Design the plain bearing for the rollers of a tracked machine, two to a roller and 3,600 a year. Take the floor of the roller's seal housing as zero. Inward from it runs the bearing's seat, 38 mm in bore with 30 mm of length to use. Outward, a face seal with a 45 mm bore surrounds the shaft, and a fixed collar's flat face stands at 21 mm. The hardened shaft has a 31.9 mm journal. One bearing carries up to 11.5 kN when the machine stands on a rock, turns at up to 265 rpm in normal travel, and must also take the roller's side thrust against that collar. It runs in a closed oil filling and has to let the oil reach the seal.

Radial load and side thrust both fall on this piece, so it gets a sleeve and a head in one. Phosphor bronze stands shock and runs well on hardened steel. Cast tube leaves little to turn away.

The sleeve is 30 mm long and 38.05 mm outside, for a press fit. The head is 43 mm across, which passes the seal with 1 mm all round. It is 20.7 mm long and so leaves 0.3 mm of end play to the collar.

The bore runs through both, 50.7 mm in all. The pressure is 11,500 / (32 × 50.7) = 7 MPa. Pressing closes the 32 mm bore by about 0.04 mm, and 0.06 mm remains to run in.

A groove 3 mm wide and 1 mm deep runs the full length of the bore and brings oil to the journal. It goes on across the head's face to the outside, just as wide and deep. If it stopped at the inner edge of the thrust face, the collar would shut its end whenever side thrust takes up the 0.3 mm of end play, and no fresh oil would reach the thrust face or the seal. A 1 mm chamfer starts the sleeve in its seat.

The part in OpenSCAD (millimetres):

```openscad
// Roller bush.

$fn = 96;
eps = 0.01;

PRESS = 0.05;
END_PLAY = 0.3;
SEAL_GAP = 1;
OIL_GROOVE = [3, 1];
LEAD_IN = 1;
EDGE_BREAK = 0.5;
ROLLER_BORE = 38;
SHAFT_D = 32;
SEAL_DEPTH = 10;
SEAL_HALF = SEAL_DEPTH + SEAL_GAP / 2;
BUSH_L = 30;
BUSH_HEAD_D = 43;
BUSH_HEAD_L = 2 * SEAL_HALF - END_PLAY;

bore = SHAFT_D;
seat = ROLLER_BORE;
head = BUSH_HEAD_D;

module sleeve() {
    seat_r = (seat + PRESS) / 2;
    rotate_extrude()
        polygon([
            [bore / 2 + EDGE_BREAK, -BUSH_L],
            [seat_r - LEAD_IN, -BUSH_L],
            [seat_r, -BUSH_L + LEAD_IN],
            [seat_r, 0],
            [head / 2, 0],
            [head / 2, BUSH_HEAD_L - EDGE_BREAK],
            [head / 2 - EDGE_BREAK, BUSH_HEAD_L],
            [bore / 2 + EDGE_BREAK, BUSH_HEAD_L],
            [bore / 2, BUSH_HEAD_L - EDGE_BREAK],
            [bore / 2, -BUSH_L + EDGE_BREAK]
        ]);
}

difference() {
    sleeve();
    translate([0, -OIL_GROOVE[0] / 2, -BUSH_L - eps])
        cube([bore / 2 + OIL_GROOVE[1], OIL_GROOVE[0], 2 * BUSH_L]);
    // leads the oil on across the thrust face, to the seal
    translate([0, -OIL_GROOVE[0] / 2, BUSH_HEAD_L - OIL_GROOVE[1]])
        cube([head, OIL_GROOVE[0], 2 * OIL_GROOVE[1]]);
}
```
